This is the fixed half of a crane's telescoping boom. Measure x forwards from the pivot; the boom's axis runs 70 mm above it. Left and right are as seen from the front end, looking back.

- Underneath: a pivot stub, 70 mm wide, is welded on at x = 0, and the lifting ram's lugs from 145 to 295 mm. The ram pushes at 240 mm.
- On top: an 8 x 48 mm strap is welded on from 95 to 435 mm.
- Inside: a 60 mm square boom slides. A 12 mm cross pin at 680 mm holds it. Pushed in, its chain plate comes back to 820 mm; drawn out, its rear end is at 510 mm.
- Heel: a rope sheave, 76 mm across with a 16 mm rim, turns at x = -75, 10 mm below the axis, and slides 18.5 mm each way. The rope reaches it from below. Its 25 mm axle sleeve enters from the left and is clamped to the right wall by an M16 bolt.

Loads, one at a time: 8.9 kN at 895 mm or 4.45 kN at 1,315 mm. Galvanized assembly, 1,000 a year.

The sliding boom fixes the inside: 62 mm leaves 1 mm a side. With a 4 mm wall that makes a stock 70 mm square tube in S355.

Ahead of the strap the moment is 8.9 kN x 0.46 m = 4.1 kN·m, or about 194 MPa on 21 cm³, with no help from the inner boom.

It runs from x = -110 to 810, so it is 920 mm long. The front end stops 10 mm short of the chain plate when the boom is in, and keeps 300 mm of overlap when it is out.

At the heel the underside has an open slot, 56 mm wide and 75 mm long. The sheave's rim sweeps 53 mm as it slides, and it hangs 13 mm below the tube. The left wall has a 25.5 mm hole for the axle sleeve, the right only 16.5 mm for the bolt, so the sleeve has a wall to be clamped against.

The pin holes are 13 mm, drilled through both walls together. A 12 mm hole over the stub vents it for galvanizing.

CAD program (OpenSCAD, mm):

```openscad
/*
Outer boom.

The origin is on the tube's axis at its rear end, 110 mm behind the pivot.
Here z runs forwards and y up, and the left wall is at -x.
*/

$fn = 96;

BOLT_HOLE = 16.5;
OUTER = 70;
BOOM_WALL = 4;
TAIL = -110;
MOUTH = 810;
HEEL_SHEAVE = -75;
// room for the heel sheave and its travel
HEEL_SLOT_W = 56;
HEEL_SLOT_L = 75;
HEEL_SLOT_R = 10;
VENT = 12; // zinc vent over the pivot stub
PIN_X = 680;
PIN_HOLE = 13;
ROPE_D = 5;
TIP_ROOT = 38;
HEEL_ROOT = 58;
AXLE_HOLE = 25.5;
TIP_R = (TIP_ROOT + ROPE_D) / 2;
HEEL_R = (HEEL_ROOT + ROPE_D) / 2;
HEEL_DROP = HEEL_R - TIP_R; // below the tube's axis, so that the rope runs along the boom

eps = 0.01;

module rounded_rect(w, h, r) {
    offset(r = r)
        offset(delta = -r)
            square([w, h], center = true);
}

module make_box_tube(w, h, wall, length) {
    difference() {
        linear_extrude(length)
            rounded_rect(w, h, 1.5 * wall);
        translate([0, 0, -eps])
            linear_extrude(length + 2 * eps)
                rounded_rect(w - 2 * wall, h - 2 * wall, 0.5 * wall);
    }
}

module bolt_hole() {
    translate([0, -HEEL_DROP, HEEL_SHEAVE - TAIL])
        rotate([0, 90, 0])
            cylinder(d = BOLT_HOLE, h = 2 * OUTER, center = true);
}

module axle_hole() {
    translate([-OUTER / 2 - eps, -HEEL_DROP, HEEL_SHEAVE - TAIL])
        rotate([0, 90, 0])
            cylinder(d = AXLE_HOLE, h = 2 * BOOM_WALL + eps);
}

module pin_hole() {
    translate([0, 0, PIN_X - TAIL])
        rotate([0, 90, 0])
            cylinder(d = PIN_HOLE, h = 2 * OUTER, center = true);
}

module heel_slot() {
    rotate([90, 0, 0])
        linear_extrude(OUTER)
            rounded_rect(HEEL_SLOT_W, 2 * HEEL_SLOT_L, HEEL_SLOT_R);
}

module vent() {
    translate([0, 0, -TAIL])
        rotate([90, 0, 0])
            cylinder(d = VENT, h = OUTER);
}

module boom() {
    difference() {
        make_box_tube(OUTER, OUTER, BOOM_WALL, MOUTH - TAIL);
        bolt_hole();
        axle_hole();
        pin_hole();
        heel_slot();
        vent();
    }
}

boom();
```
